A linear motor's moving core carries six coils, two neighbours to each of three phases, over a row of magnets 45 mm wide with 18 mm poles, at a gap of 0.8 mm to their cover. The coils come ready wound, 23.8 mm high, with 5 mm of winding and liner round an opening of 9 x 46.2 mm; the core's back seats under a carriage 135 mm long, 40 mm above the gap, where M4 screws come down 14 mm either side of the centreline, at ±10.5 and ±53 mm along the travel, into tapped bars of 9.525 x 4.763 mm. It sees 1,900 N of magnetic pull, 579 N of thrust and a field of 111 Hz at 4 m/s, should cog by only a few newtons, and is needed 400 times a year.

Six teeth over seven poles give a pitch of 7 × 18 / 6 = 21 mm. Teeth 9 mm wide leave 12 mm slots, which hold two coil sides with 2 mm between. The teeth have no tips, so wound coils slip on; at 28 mm they are 2.1 mm longer than the coil at each end.

The outer phases stand 0.5 mm outward, and the end teeth are 1.1 mm slimmer over their lower 20 mm. I estimate 4 N of cogging, still to be tested.

Ninety stamped laminations of 0.5 mm M400-50A make up the 45 mm width and limit eddy currents. Threads across laminations would be poor, so T-slots in the 12 mm yoke hold the tapped bars. The pull shears their 2 mm lips with only 1,900 / (8 × 2 × 45) = 2.6 MPa. The slots lie over teeth, which add steel beneath; between teeth only 4.8 mm would remain. The 122 mm yoke leaves 3 mm beyond the outer slots.

The part in FreeCAD (millimetres):

```python
"""Core."""

import FreeCAD as App
import Part
from FreeCAD import Vector

POLE = 18
MAGNET_L = 45
TEETH = 6
TOOTH_W = 9
TOOTH_H = 28
YOKE = 12
YOKE_L = 122
SPREAD, END_TRIM, END_TRIM_H = 0.5, 1.1, 20  # outer phases set outward and slimmer end teeth keep cogging to 4 N
TOOTH_PITCH, CORE_W, CORE_H = 7 * POLE / TEETH, MAGNET_L, TOOTH_H + YOKE
TOOTH_YS = [phase * (2 * TOOTH_PITCH + SPREAD) + s * TOOTH_PITCH / 2 for phase in (-1, 0, 1) for s in (-1, 1)]
KEY_W = 9.525
KEY_T = 4.763
KEY_LIP, KEY_MOUTH, KEY_PLAY = 2, 5, 0.4
KEY_YS = [TOOTH_YS[i] for i in (0, 2, 3, 5)]


def bar(y, z, width, height):
    """Bar along the full core width, centred on y, with its underside at z."""
    return Part.makeBox(CORE_W, width, height, Vector(-CORE_W / 2, y - width / 2, z))


yoke = bar(0, TOOTH_H, YOKE_L, YOKE)
teeth = [bar(y, 0, TOOTH_W, TOOTH_H) for y in TOOTH_YS]
core = yoke.multiFuse(teeth).removeSplitter()

end_y = TOOTH_YS[-1] + TOOTH_W / 2
cuts = [bar(y, -END_TRIM_H, 2 * END_TRIM, 2 * END_TRIM_H) for y in (-end_y, end_y)]
for y in KEY_YS:
    key_h = KEY_T + KEY_PLAY
    cuts.append(bar(y, CORE_H - KEY_LIP - key_h, KEY_W + KEY_PLAY, key_h))
    cuts.append(bar(y, CORE_H - 2 * KEY_LIP, KEY_MOUTH, 2 * KEY_LIP))
core = core.cut(cuts).removeSplitter()

result = core
Part.show(result)
```
